Close the front of a two-stage air pump's 45 mm barrel (50 outside), and connect its 30 MPa second stage. From the barrel's end face, forwards: a cylinder of 11 mm bore bottoms at 6 mm, with a 15 mm nose that carries an O-ring standing about 15.6 across and an M18 x 1 thread from 1 to 10 mm behind the face, where the piston leaves a recess 25 mm wide; M10 x 1 fittings on 14 mm washers, with noses reaching 13.5 mm below their faces, bring air in from above at 8.5 and take it out to the right at 15.5, both with faces 32 mm from the axis, and a third on the axis traps the delivery ball over a 5 x 3.5 mm seat. The upper fitting's nose holds the inlet valve, so that port sees 30 MPa too; the valve's stop, 4.8 mm across, stands on the port's flat floor, 14 mm below its face. Four M5 tie bolts stand in a 40 mm square, an M4 screw holds a temperature probe, and the barrel's room ahead of the piston must breathe.

The head joins the second stage's cylinder to its valves at 30 MPa, so short drilled passages in one solid piece beat separate pipes. It is 6061-T6, turned, drilled and anodised: 66 mm across and 28 thick.

A 3 mm spigot centres the barrel. The cylinder's thread needs more length than that, so a 24 mm boss reaches 10 mm back, into the piston's recess. A cone from 16 to 15 mm over 1.5 mm leads the O-ring into its bore.

Air enters through a 2 mm hole that meets the 2.5 mm passage on the axis, and leaves past the ball by a 2.5 mm hole into the side port. The seat is pressed into a 5 mm bore and stands on a shoulder, so back pressure holds it. Flats 32 mm from the axis give the side washers a true face.

The thinnest wall to the outside, 3.5 mm beside the upper port, sees about 62 MPa. Inside, only 1 mm parts the 2 mm hole from the seat's shoulder. Back pressure loads the seat with up to 30 x 19.6 = 589 N, or 54 MPa on the 11 mm2 where its 4.5 mm foot bears. Taken as a flat strip clamped across the hole, that web bends at 54 x 2^2 / (2 x 1^2), about 107 MPa, against a yield of 276; half of it alternates, against a fatigue strength of about 97. Two 5.5 mm holes, the same size as those for the tie bolts, let the barrel breathe.

CAD program (CadQuery, mm):

```python
"""Front head."""

from math import radians, tan
import cadquery as cq

PORT, PORT_DRILL, PORT_TAP, PORT_DEPTH, FINE = 10, 9, 12.5, 14, 1
POCKET_D = 5
INSERT_L = 3.5
BORE = 45
HEAD_D, HEAD_FLAT, TIE_PITCH, TIE_HOLE, SPIGOT_D = 66, 32, 40, 5.5, BORE - 0.15
TRANSFER_D = 2.5
FRONT_T, FRONT_SPIGOT, INLET_Z, DELIVERY_Z, HP_FLOOR, HP_FEED = 28, 3, 8.5, 15.5, 6, 2
BREATHERS, PROBE, PROBE_TAP = [(-16, 0), (0, -16)], (12, -12), 6.5
HP_D = 15
HP_THREAD = 18
BOSS_D = 24
BOSS_L = 7
HP_TAP = 10.5
HP_SEAL_L = 2.5
HP_MOUTH, HP_LEAD = HP_D + 1, 1.5  # a shallow cone leads the cylinder's O-ring into its bore
INLET_PORT = cq.Plane(origin=(0, HEAD_FLAT, INLET_Z), xDir=(1, 0, 0), normal=(0, 1, 0))
DELIVERY_PORT = cq.Plane(origin=(HEAD_FLAT, 0, DELIVERY_Z), xDir=(0, 1, 0), normal=(1, 0, 0))
CENTRE_PORT = cq.Plane(origin=(0, 0, FRONT_T), xDir=(1, 0, 0), normal=(0, 0, 1))


def turned(profile):
    """A solid of revolution about z, from (diameter, z) corners."""
    return (
        cq.Workplane("XZ")
        .polyline([(d / 2, z) for d, z in profile])
        .close()
        .revolve(360, (0, 0, 0), (0, 1, 0))
    )


def drilled(place, *steps):
    """A stepped hole below the plane, from (diameter, depth) pairs; it ends in a 140 degree drill point."""
    profile, z = [(0, 0)], 0
    for d, depth in steps:
        profile += [(d, z), (d, -depth)]
        z = -depth
    hole = turned(profile + [(0, z - d / 2 * tan(radians(20)))])
    return cq.Workplane(obj=hole.val().moved(cq.Location(place)))


def port(place, *deeper):
    return drilled(place, (PORT, PORT_TAP), (PORT_DRILL, PORT_DEPTH), *deeper)


BOSS_END = -FRONT_SPIGOT - BOSS_L


def head_side(spigot, length, face, way):
    """One side of a head, from the end of its spigot to the rim."""
    return [(d, face + way * z) for d, z in ((spigot - 1, length), (spigot, length - 0.5), (spigot, 0), (HEAD_D - 1, 0), (HEAD_D, -0.5))]


FRONT_BACK, FRONT_FACE = head_side(SPIGOT_D, FRONT_SPIGOT, 0, -1), [(HEAD_D - 1, FRONT_T), (HEAD_D, FRONT_T - 0.5)]
INSERT_FLOOR = PORT_DEPTH + INSERT_L
BOSS = [(BOSS_D, BOSS_END), (BOSS_D, -FRONT_SPIGOT)]
HP_MOUTH_Z = HP_FLOOR - HP_SEAL_L - HP_LEAD
HP_SOCKET = [(HP_THREAD - FINE, BOSS_END), (HP_THREAD - FINE, HP_MOUTH_Z), (HP_MOUTH, HP_MOUTH_Z), (HP_D, HP_FLOOR - HP_SEAL_L), (HP_D, HP_FLOOR)]
FRONT_PASSAGES = [(INLET_PORT, HP_FEED, HEAD_FLAT), (DELIVERY_PORT, TRANSFER_D, HEAD_FLAT - PORT_DRILL / 2 + 0.5)]

head = turned([(0, HP_FLOOR), *HP_SOCKET[::-1], *BOSS, *FRONT_BACK, *FRONT_FACE[::-1], (0, FRONT_T)])
head = (
    head.faces(">Z")
    .workplane(origin=(0, 0, FRONT_T))
    .rarray(TIE_PITCH, TIE_PITCH, 2, 2)
    .hole(TIE_HOLE)
    .pushPoints(BREATHERS)  # vent the room ahead of the piston
    .hole(TIE_HOLE)
)
head = head.cut(cq.Workplane("XY", origin=(0, 0, BOSS_END)).circle(HP_THREAD / 2).extrude(HP_TAP))
head = head.cut(port(CENTRE_PORT, (POCKET_D, INSERT_FLOOR), (TRANSFER_D, FRONT_T)))
for place, d, depth in FRONT_PASSAGES:
    head = head.cut(cq.Workplane(place).rect(HEAD_D, HEAD_D).extrude(2))
    head = head.cut(port(place, (d, depth)))
head = head.cut(drilled(cq.Plane(origin=(*PROBE, FRONT_T)), (4, PROBE_TAP), (3.3, PROBE_TAP + 2)))

result = head
```
